This frame carries everything in an instrument's lower half. Heights are from the underside; the turning axis is x = y = 0. "Legs" means 30°, 150°, 270°.

- Support: 8 mm bosses, radius 38, legs, tops at 42; M4 screws from above.
- Bearings 37 × 7, undersides at 33 and 57, with a 17 mm spacer between their outer rings; clamp ring at 64, M3 on radius 23.2, legs.
- Motor stator 60 × 10 from 74; air gap 0.6.
- Shell: bore 179.3 at height 85, O-ring 172 × 2; M3 at radius 60, height 36, legs.
- Lip seal: bore 165.2, seat at 87.9.
- M3 at height 89: (±42,±10.5), (±10.5,43), (±22,−67), (±60,−36); 3 mm peg (0,43).
- Upright board: M3, x −16.2 and 14, (y,z) (−68.3,42) and (−69.8,70.4).
- M4 clips at 86.2: radius 67.5 at 62°; 69.5 at 14° and 166°.
- 11 mm grommets, 3 mm wall: (−36,38), (26,−33.5).

Load: 90 N up at radius 49, on any side, since the handle turns with the head. Rain reaches the rim. 3,000 yearly.

With the handle over a leg, 90 N at 49 mm pulls that leg with 90/3 + 90 × 49/57 = 107 N, so strength is easy. What counts is that bearings, stator and rim share one axis.

From solid, the frame needs a 4.3 kg billet, nearly all of it chips. At 3,000 a year I die cast it in A380. Bearing bore, stator seat and rim are then turned in one chucking, which keeps the 0.6 mm air gap even and the O-ring's squeeze equal all round.

The shape is a stepped cup under a 3 mm deck. Its wall is 3.5 to 4 mm round the bearings and 3 mm round the stator. Ribs tie the cup to the three legs, and each leg has a socket that drops over its boss. The bore stops 0.3 mm short of the upper bearing's face, so the clamp ring presses on the bearing.

Low pads raise the fittings to 89, which gives their M3 threads 5.8 mm of metal in a 3 mm deck. An upstand inside the rim holds the lip seal and keeps water off the deck. After turning, the whole frame gets a conversion coat, because bare A380 pits where rain stands on the rim. Paint then protects all but seats and threads.

The part in FreeCAD (millimetres):

```python
"""Base frame."""

import math

import FreeCAD as App
import Part
from FreeCAD import Vector

SEAM_Z = 87.7
CAST_R = 0.6
KEY_FLAT = 77.2
KEY_Z = 48
KEY_LEAN = 3
LEG_ANGLES, SHELL_LEG_R, SHELL_BOSS_Z = (30, 150, 270), 60, 36
LEG_R = 38
LEG_Z = 42
LEG_SOCKET = 1.5
DECK_LOW, DECK_TOP, PAD_Z, FRAME_R, FRAME_RING_Z, FRAME_RIM_Z, UPSTAND_Z = 83.2, 86.2, 89, 89.3, 82.4, SEAM_Z + 0.2, 94  # the rim stands over the shell's, so that rain runs out of the seam
FRAME_CORD = (172, 2, 2.6, 176.3)
PAN_BEARING, PAN_BEARINGS_Z = (25, 37, 7), (33, 57)  # 6805
PAN_MOTOR, PAN_STACK_Z = (60, 10, 4.5, 43, 0.6, 33, 1.8, 18, 20), 74  # outside, stack, end winding, stator bore, air gap, rotor bore, rim, slots, poles
RETAINER_Z = PAN_BEARINGS_Z[1] + PAN_BEARING[2]
RETAINER_R = 23.2
NIP = 0.3
READER_R = 42
READER_EARS = 10.5
BRUSH_AT = (0, READER_R + 1)
BRUSH_PEG = 3
LEAD_CLIP, LEAD_CLIPS, CLIP_BOSS_Z = (3, 10, 1.2, 9.5), ((58, 62), (60, 14), (60, 166)), 80.2  # bore, width, band, from lead to screw; radius and angle of each lead, which they keep 6 under the turning head
PAN_BOARD_SCREWS, DECK_HOLES = ((-22, -67), (22, -67), (-60, -36), (60, -36)), ((-36, 38), (26, -33.5))
GROMMET_HOLE = 11
KEY_BOARD_DEPTH = 7
BOARD_T = 1.6
KEY_BOARD_SCREWS = ((-16.2, -6.5), (14, -6.5), (-16.2, 22), (14, 22))
X = Vector(1, 0, 0)
Z = Vector(0, 0, 1)


def tan(degrees):
    return math.tan(math.radians(degrees))


def polar(r, degrees):
    return r * math.cos(math.radians(degrees)), r * math.sin(math.radians(degrees))


def ring(r, angles):
    return [polar(r, a) for a in angles]


def outline(points):
    """A flat face through (u, v) or (u, v, corner radius)."""
    at, marks = [Vector(p[0], p[1], 0) for p in points], []
    for k, p in enumerate(points):
        if len(p) < 3 or not p[2]:
            marks.append([at[k]])
            continue
        a = (at[k - 1] - at[k]).normalize()
        b = (at[(k + 1) % len(at)] - at[k]).normalize()
        half = math.acos(a.dot(b)) / 2
        marks.append([at[k] + a * (p[2] / math.tan(half)),
                      at[k] + (a + b).normalize() * (p[2] / math.sin(half) - p[2]),
                      at[k] + b * (p[2] / math.tan(half))])
    edges = []
    for here, there in zip(marks, marks[1:] + marks[:1]):
        if len(here) == 3:
            edges.append(Part.Arc(*here).toShape())
        edges.append(Part.LineSegment(here[-1], there[0]).toShape())
    return Part.Face(Part.Wire(edges))


def box(w, h, r=0, u=0, v=0):
    return [(u - w / 2, v - h / 2, r), (u + w / 2, v - h / 2, r), (u + w / 2, v + h / 2, r), (u - w / 2, v + h / 2, r)]


def level(points, z):
    return outline(points).translated(Vector(0, 0, z))


def blend(*faces):
    return Part.makeLoft([f.OuterWire for f in faces], True, True)


def rod(at, along, d, length, draft=0):
    if draft:
        return Part.makeCone(d / 2, d / 2 - length * tan(draft), length, Vector(*at), along)
    return Part.makeCylinder(d / 2, length, Vector(*at), along)


def spun(profile, at=(0, 0, 0)):
    """A half section (r, z), revolved."""
    section = outline(profile).rotated(Vector(0, 0, 0), X, 90)
    return section.revolve(Vector(0, 0, 0), Z, 360).translated(Vector(*at))


def drilled(at, d, depth, point=0.3):
    """A hole drilled downward, with its point."""
    return spun([(0, 0.01), (d / 2, 0.01), (d / 2, -depth), (0, -depth - point * d)], at)


KEY_PLANE = App.Placement(Vector(0, -KEY_FLAT, KEY_Z), App.Rotation(X, 90 + KEY_LEAN))


def inside_corners(part, where):
    """The edges where two faces meet in a hollow."""
    found, faces = [], [(f, f.Edges) for f in part.Faces]
    for edge in part.Edges:
        beside = [f for f, edges in faces if any(edge.isSame(e) for e in edges)]
        if len(beside) != 2:
            continue
        p = edge.valueAt(edge.getParameterByLength(edge.Length / 2))
        if not where(p):
            continue
        a, b = [f.normalAt(*f.Surface.parameter(p)) for f in beside]
        if a.dot(b) < 0.9:
            step = (a - b).normalize() * 0.05
            if part.isInside(p + step, 1e-6, True) or part.isInside(p - step, 1e-6, True):
                found.append(edge)
    return found


def rib(a, b, z, height, thick, draft=-1):
    """A rib along x from a to b, thick at z."""
    wider = -2 * height * tan(draft)
    middle = (a + b) / 2
    return blend(level(box(b - a, thick, 0, middle), z),
                 level(box(b - a + wider, thick + wider, 0, middle), z + height))


KEY_BOARD_PLANE = KEY_PLANE * App.Placement(Vector(0, 0, -KEY_BOARD_DEPTH - BOARD_T), App.Rotation())
READER_SCREWS = [(s * READER_R, y) for s in (1, -1) for y in (-READER_EARS, READER_EARS)]
BRUSH_SCREWS = [(x, BRUSH_AT[1]) for x in (-READER_EARS, READER_EARS)]
CLIP_SCREWS = [polar(r + LEAD_CLIP[3], a) for r, a in LEAD_CLIPS]
FRAME_BORE = [(PAN_BEARING[1] - 2.6, 30), (PAN_BEARING[1] - 2.6, PAN_BEARINGS_Z[0]), (PAN_BEARING[1], PAN_BEARINGS_Z[0]), (PAN_BEARING[1], RETAINER_Z - NIP - 0.5), (PAN_BEARING[1] + 1, RETAINER_Z - NIP),
              (PAN_MOTOR[0] - 2, RETAINER_Z - NIP), (PAN_MOTOR[0] - 2, PAN_STACK_Z), (PAN_MOTOR[0] + 0.05, PAN_STACK_Z), (PAN_MOTOR[0] + 0.05, DECK_TOP - 0.6), (PAN_MOTOR[0] + 1.25, DECK_TOP)]
FRAME_GROOVE_Z = (FRAME_RING_Z + FRAME_RIM_Z) / 2


def rim_cut(r, low, high, groove_z, cord):
    """What the lathe takes off a rim: its outside and the cord's groove."""
    floor, a, b = cord[3] / 2, groove_z - cord[2] / 2, groove_z + cord[2] / 2
    return spun([(r, low), (r + 3, low), (r + 3, high), (r, high), (r, b), (floor, b), (floor, a), (r, a)])


def frame_casting():
    frame = spun([(16.2, 31), (22, 31, 1), (22.6, RETAINER_Z - 4.5, 2), (32.8, RETAINER_Z - 4.5, 3), (33.3, DECK_LOW, 2), (84, DECK_LOW), (84.3, FRAME_RING_Z), (FRAME_R + 0.6, FRAME_RING_Z),
                  (FRAME_R + 0.4, FRAME_RIM_Z), (82.6, FRAME_RIM_Z), (82.3, UPSTAND_Z), (80.3, UPSTAND_Z), (80, DECK_TOP, 1), (29.7, DECK_TOP), (29.3, PAN_STACK_Z + 0.5), (28.6, PAN_STACK_Z + 0.5),
                  (28.3, RETAINER_Z + 0.5), (18.2, RETAINER_Z + 0.5), (17.5, PAN_BEARINGS_Z[0] + 0.5), (16.4, PAN_BEARINGS_Z[0] + 0.5)])
    frame = frame.rotated(Vector(0, 0, 0), Z, LEG_ANGLES[0])  # the seam runs under a leg's ribs
    for a in LEG_ANGLES:
        legs = [rod((r, 0, z), Z, d, DECK_LOW + 1 - z, -1) for r, z, d in ((LEG_R, LEG_Z - LEG_SOCKET, 11.6), (SHELL_LEG_R, SHELL_BOSS_Z, 10.2))]
        ribs = [rib(LEG_R + 3, SHELL_LEG_R - 2, 50, DECK_LOW - 49, 2.2), rib(21, LEG_R - 4, LEG_Z + 1, RETAINER_Z - LEG_Z - 3, 3)]
        retainer = [rod((RETAINER_R, 0, RETAINER_Z - 11), Z, 6.4, 9, -2), rib(30.6, LEG_R, RETAINER_Z - 2.5, DECK_LOW - RETAINER_Z + 3.5, 8)]
        for group in (legs, ribs, retainer):
            frame = frame.fuse([s.rotated(Vector(0, 0, 0), Z, a) for s in group])
    for x in sorted({x for x, v in KEY_BOARD_SCREWS}):  # lugs for the key board
        sections = []
        for z, w, d in ((37, 6.4, 4.4), (DECK_LOW + 1, 8, 7.6)):
            y = KEY_BOARD_PLANE.Base.y - (z - KEY_BOARD_PLANE.Base.z) * tan(KEY_LEAN)
            sections.append(level(box(w, d, 1, x, y + d / 2), z))
        frame = frame.fuse(blend(*sections))
    frame = frame.fuse([rod((*at, DECK_TOP - 1), Z, 8, PAD_Z - DECK_TOP + 1, 3) for at in (*READER_SCREWS, *BRUSH_SCREWS, BRUSH_AT, *PAN_BOARD_SCREWS)])
    frame = frame.fuse([rod((*at, CLIP_BOSS_Z), Z, 8.4, DECK_LOW + 1 - CLIP_BOSS_Z, -3) for at in CLIP_SCREWS])
    frame = frame.removeSplitter()
    frame = frame.makeFillet(CAST_R, inside_corners(frame, lambda p: math.hypot(p.x, p.y) > LEG_R + 6.6 or p.z > DECK_TOP - 0.1))
    frame = frame.cut([spun([(0, -LEG_SOCKET), (4.4, -LEG_SOCKET), (4.12, 0), (2.2, 0), (2.35, 3), (3.7, 3), (4.6, 48), (0, 48)], (*at, LEG_Z)) for at in ring(LEG_R, LEG_ANGLES)])  # a socket for the support's boss, and the screw's well
    frame = frame.cut([rod((*at, SHELL_BOSS_Z + 6), Z, 6, 50, -1) for at in ring(SHELL_LEG_R, LEG_ANGLES)])
    return frame.cut([rod((*at, DECK_LOW - 1), Z, GROMMET_HOLE, 6, -3) for at in DECK_HOLES])


def frame_side_holes():
    """(mouth, way in) of the tapped holes in the lugs and in the shell's legs."""
    way = KEY_PLANE.Rotation.multVec(Vector(0, 0, -1))
    return [(KEY_BOARD_PLANE.multVec(Vector(u, v, 0)), way) for u, v in KEY_BOARD_SCREWS] + [(Vector(*at, SHELL_BOSS_Z), Z) for at in ring(SHELL_LEG_R, LEG_ANGLES)]


frame = frame_casting()
frame = frame.cut([spun([(0, 30), *[(d / 2, z) for d, z in FRAME_BORE], (0, DECK_TOP)]), rim_cut(FRAME_R, 80, 90, FRAME_GROOVE_Z, FRAME_CORD)])
frame = frame.cut([rod((*at, DECK_LOW - 0.5), Z, 3, 8) for at in (*READER_SCREWS, *BRUSH_SCREWS, *PAN_BOARD_SCREWS)])
frame = frame.cut([rod((*BRUSH_AT, DECK_LOW - 0.5), Z, BRUSH_PEG, 8)] + [rod((*at, CLIP_BOSS_Z), Z, 4, 7) for at in CLIP_SCREWS])
frame = frame.cut([drilled((*at, RETAINER_Z), 3, 7.5) for at in ring(RETAINER_R, LEG_ANGLES)])
frame = frame.cut([rod(at - way, way, 3, 9) for at, way in frame_side_holes()])

result = frame
Part.show(result)
```
